This piece joins a ball nut to the table of a linear stage and carries the end buffers. Datum: the nut flange's seat and the screw's axis; sizes in mm.

The nut's body is 28 in diameter and 40 long. Its flange has six 5.5 holes for M5 on a 38 circle, at 0, 45, 135, 180, 225 and 315 degrees. Table and screw may be 0.25 out of line, and nobody will shim. The table's seat is 18 above the axis, with M5 screws at 19 and 49 from the datum, 16 each side, and holes for 4 x 12 dowels at 34, 24 each side, 4 deep in use. Buffers on M4 studs, 25 long in all, go on both ends, 27 each side and 11 below the axis. They run between faces 265.5 apart and must leave 158 of travel. The floor is 25 below the axis.

Thrust 890 N; 3.2 kN on a buffer pair. 300 a year.

Length is arithmetic: 265.5 less 158 of travel and two 25 mm buffers leaves 57.5 mm. The section is 64 x 36 mm, wide enough for the buffer studs and 7 mm clear of the floor. I mill it from 6061-T6 flat bar, bore it and anodise it.

The nut must settle where the screw holds it, so the bore is 28.6 mm: 0.3 mm of room all round, slightly more than the flange holes allow. The flange face then clamps it. Bore, flange seat, flange threads and top are cut in one set-up, which keeps the seat square to the table.

Dowels are pressed 8 mm into the top and take the thrust, leaving the four M5 screws to clamp. Those threads are 9.5 mm deep, so that the drill stays clear of the bore. The flange threads are 11.5 mm deep. Each end has two M4 threads for the buffers, and the lower edges are chamfered 3 mm.

The part in CadQuery (millimetres):

```python
"""Nut housing."""

import math
import cadquery as cq

PITCH = {2: 0.4, 3: 0.5, 4: 0.7, 5: 0.8, 6: 1, 8: 1.25}
LONG_TAP = {4: 9.5, 5: 11.5}  # for the screws and studs that go in a full 2 d
RUN_OUT = 3  # pitches that the drill goes past a blind thread
POINT = 140  # drill point
LEAD_IN = 0.5
EDGE_BREAK = 0.3
SPAN = 320  # between the end plates
CARRIAGE_L = 156
HOUSING_HOLES = (30, 32)  # along, across
CARRIAGE_GAP = 3  # to either end plate when the bumpers touch, and so their give
CARRIAGE_X = SPAN - CARRIAGE_GAP - CARRIAGE_L / 2
BUMPER_H = 10
BUMPER_AT = (27, -11)  # across and above the screw's axis
POST_L = 15  # reaches past the nut's flange and its screws
BUMPER_REACH = POST_L + BUMPER_H
FLANGE_PCD = 38
FLANGE_ANGLES = (0, 45, 135, 180, 225, 315)
FLANGE_HOLES = [(FLANGE_PCD / 2 * math.cos(math.radians(a)), FLANGE_PCD / 2 * math.sin(math.radians(a))) for a in FLANGE_ANGLES]
HOUSING_W = 64
HOUSING_H = 36
HOUSING_CHAMFER = 3
HOUSING_BORE = 28.6  # clear of the nut: it floats 0.25 each way on its flange screws, and is clamped where the screw holds it
HOUSING_TAP = 9.5  # M5; the drill stays clear of the bore
DOWEL_Y = 24
DOWEL_SET = 8  # pressed into the housing
DOWEL_PRESS = 3.98
DOWEL_DRILL = 3.8
REAM_RUN_OUT = 1.5
FLOATING_T = 20
FLOATING_X = 2  # from the far end plate
BEARING_W = 8
BEARING_SEAT = 2 * BEARING_W
COLLAR_L = 5.5
LOCKNUT_T = 8
LOCKNUT_GAP = 3  # to the drive end plate
LOCKNUT_X = SPAN - LOCKNUT_GAP - LOCKNUT_T
FIXED_X = LOCKNUT_X - COLLAR_L - BEARING_SEAT
TRAVEL = SPAN - CARRIAGE_L - 2 * CARRIAGE_GAP
NUT_X = FLOATING_X + FLOATING_T + BUMPER_REACH + TRAVEL  # the flange's seat
HOUSING_FROM = NUT_X - CARRIAGE_X
HOUSING_L = FIXED_X - BUMPER_REACH - NUT_X
SIDES = (1, -1)


def both(x, y):
    return [(x, side * y) for side in SIDES]


def four(x, y):
    return both(-x, y) + both(x, y)


HOUSING_SCREWS = four(HOUSING_HOLES[0] / 2, HOUSING_HOLES[1] / 2)
DOWELS = both(0, DOWEL_Y)
POSTS = [(side * BUMPER_AT[0], BUMPER_AT[1]) for side in SIDES]


def blind_hole(d, depth, core, drilled):
    """Runs down from z = 0: d wide to depth, then as the drill left it."""
    tip = core / 2 / math.tan(math.radians(POINT / 2))
    return (
        cq.Workplane("XZ")
        .polyline([(0, 0), (0, -drilled - tip), (core / 2, -drilled), (core / 2, -depth), (d / 2, -depth), (d / 2, 0)])
        .close()
        .revolve(360, (0, 0), (0, 1))
    )


def tapped_hole(d, depth):
    return blind_hole(d, depth, d - PITCH[d], depth + RUN_OUT * PITCH[d])


def dowel_hole(d, depth):
    return blind_hole(d, depth, DOWEL_DRILL, depth + REAM_RUN_OUT)


def holes(workplane, points, hole):
    return workplane.pushPoints(points).eachpoint(lambda loc: hole.val().moved(loc), True)


flange_end = cq.Workplane("back")
far_end = cq.Workplane("XY", origin=(0, 0, HOUSING_L))
top = cq.Workplane("ZX", origin=(0, HOUSING_H / 2, -HOUSING_FROM))  # along, across

housing = (
    cq.Workplane("XY")
    .rect(HOUSING_W, HOUSING_H)
    .extrude(HOUSING_L)
    .edges("|Z and <Y")
    .chamfer(HOUSING_CHAMFER)
    .faces(">Z")
    .workplane(origin=(0, 0, HOUSING_L))
    .hole(HOUSING_BORE)
    .edges("%CIRCLE")
    .chamfer(LEAD_IN)
)
housing = (
    housing.cut(holes(top, DOWELS, dowel_hole(DOWEL_PRESS, DOWEL_SET)))
    .faces(">Y")
    .edges("%CIRCLE")
    .chamfer(EDGE_BREAK)
)
housing = (
    housing.cut(holes(flange_end, FLANGE_HOLES, tapped_hole(5, LONG_TAP[5])))
    .cut(holes(top, HOUSING_SCREWS, tapped_hole(5, HOUSING_TAP)))
    .cut(holes(flange_end, POSTS, tapped_hole(4, LONG_TAP[4])))
    .cut(holes(far_end, POSTS, tapped_hole(4, LONG_TAP[4])))
)

result = housing
```
